Water gets through the gaps in front of and behind a robot's roof lid, and electronics hang just outside those gaps. Catch it and send it inward, over the tanks, where a drained tray lies below.

Under each gap runs a 25 mm square steel rail. Measure from the middle of its top face, with "out" toward the electronics. Drips fall between 7 and 13 mm out. The closed lid's rim comes down to 1.6 mm above the rail and may rest on this part with its 15 N or a leaning hand. The lid is 538 mm wide. Outside the lid there is 20 mm of free height above the rail, under the body cover. The rail is 600 mm long. On the front one's outer face stand two steel stays, 3 mm thick, which rise past its top from 267 to 289 mm on each side of its middle.

The rail is painted, and no holes should be made in its top. Two per robot, 400 a year.

The 1.6 mm under the lid decides the sheet. At 1.5 mm it would leave 0.1 mm, but the glue under the floor takes 0.2 mm or more, and would lift the rim by at least 0.1 mm. So the sheet is 1 mm thick, which leaves 0.4 mm above 0.2 mm of glue. The lid comes to rest on a floor that the rail supports. Aluminium needs no coating against the drips.

The section is an L, laser-cut and bent once. The floor is 32 mm wide and reaches 17.5 mm out, past the furthest drips. There an upstand 13 mm high keeps water from the electronics and stays under the cover. On the tank side the floor overhangs the rail by 2 mm, so water drops clear of the tube. There is no wall on that side, but the closed lid's rim leaves a slit of 0.4 mm at most, and the front rim sinks until it rests on the floor, as nothing else stops the lid. Held back there, the water would run along the upstand to open ends, and fall past the rail on the electronics' side, so it is given a way round the lid's corners. The flow there and under the rim is to be tested.

Both pieces are 560 mm long, and so pass the lid by 11 mm at each end. At 532 mm they would stop 1 mm before the front rail's stays, but 3 mm short of the lid at each end, and miss the drips at its corners. They are glued down, which leaves the rail's top unbroken.

The section suits both gaps, but the two pieces are not alike. The rear one is turned round, and keeps its full section to the ends. The front one loses its upstand over the last 14 mm at each end, where its floor reaches only 12 mm out and so passes inside the stays, which take the upstand's place. Once the stays are on, sealant fills the 0.5 mm between floor and stay, and the 1 mm between upstand and stay to a height of 4 mm. None may lie on the floor there, as the lid's round corner leaves the water only 4 mm, and it must be renewed whenever a stay has been off. On both pieces a bead of sealant 4 mm high across each end of the floor then leads the water round the lid's corner to the tank side. The program builds the front piece, or the rear one with FRONT set to False, and draws no sealant.

CAD program (FreeCAD, mm):

```python
"""Gutter. It lies on a top rail, and turns what drips through the lid's gap toward the tanks, away from the electrics."""

import math
import FreeCAD as App
import Part
from FreeCAD import Vector

GUTTER, GUTTER_T = (560, 32, 13), 1  # long, wide, high: under the lid's front and rear gap; sealant dams the ends
FRONT = True  # False builds the rear piece, which keeps its full section to the ends
STAY_NOTCH = (14, 12)  # the front piece's ends pass inside the rail's stays: length without upstand, and the floor's reach there
TUBE = 25

length, width, high = GUTTER
edge = TUBE / 2 + 2
back = edge - width
x = -length / 2

# The bend's inside radius is the sheet's thickness
inner, outer = GUTTER_T, 2 * GUTTER_T
y, z = back + outer, outer  # centre of the bend
c = math.cos(math.pi / 4)

section = Part.Wire([
    Part.LineSegment(Vector(x, back, high), Vector(x, back, z)).toShape(),
    Part.Arc(Vector(x, back, z), Vector(x, y - outer * c, z - outer * c), Vector(x, y, 0)).toShape(),
    Part.LineSegment(Vector(x, y, 0), Vector(x, edge, 0)).toShape(),
    Part.LineSegment(Vector(x, edge, 0), Vector(x, edge, GUTTER_T)).toShape(),
    Part.LineSegment(Vector(x, edge, GUTTER_T), Vector(x, y, GUTTER_T)).toShape(),
    Part.Arc(Vector(x, y, GUTTER_T), Vector(x, y - inner * c, z - inner * c), Vector(x, back + GUTTER_T, z)).toShape(),
    Part.LineSegment(Vector(x, back + GUTTER_T, z), Vector(x, back + GUTTER_T, high)).toShape(),
    Part.LineSegment(Vector(x, back + GUTTER_T, high), Vector(x, back, high)).toShape(),
])
gutter = Part.Face(section).extrude(Vector(length, 0, 0))

if FRONT:
    notch, reach = STAY_NOTCH
    for s in (1, -1):
        corner = Vector(s * length / 2 - notch, -reach - width, -1.5 * high)
        gutter = gutter.cut(Part.makeBox(2 * notch, width, 3 * high, corner))

result = gutter
Part.show(result)
```
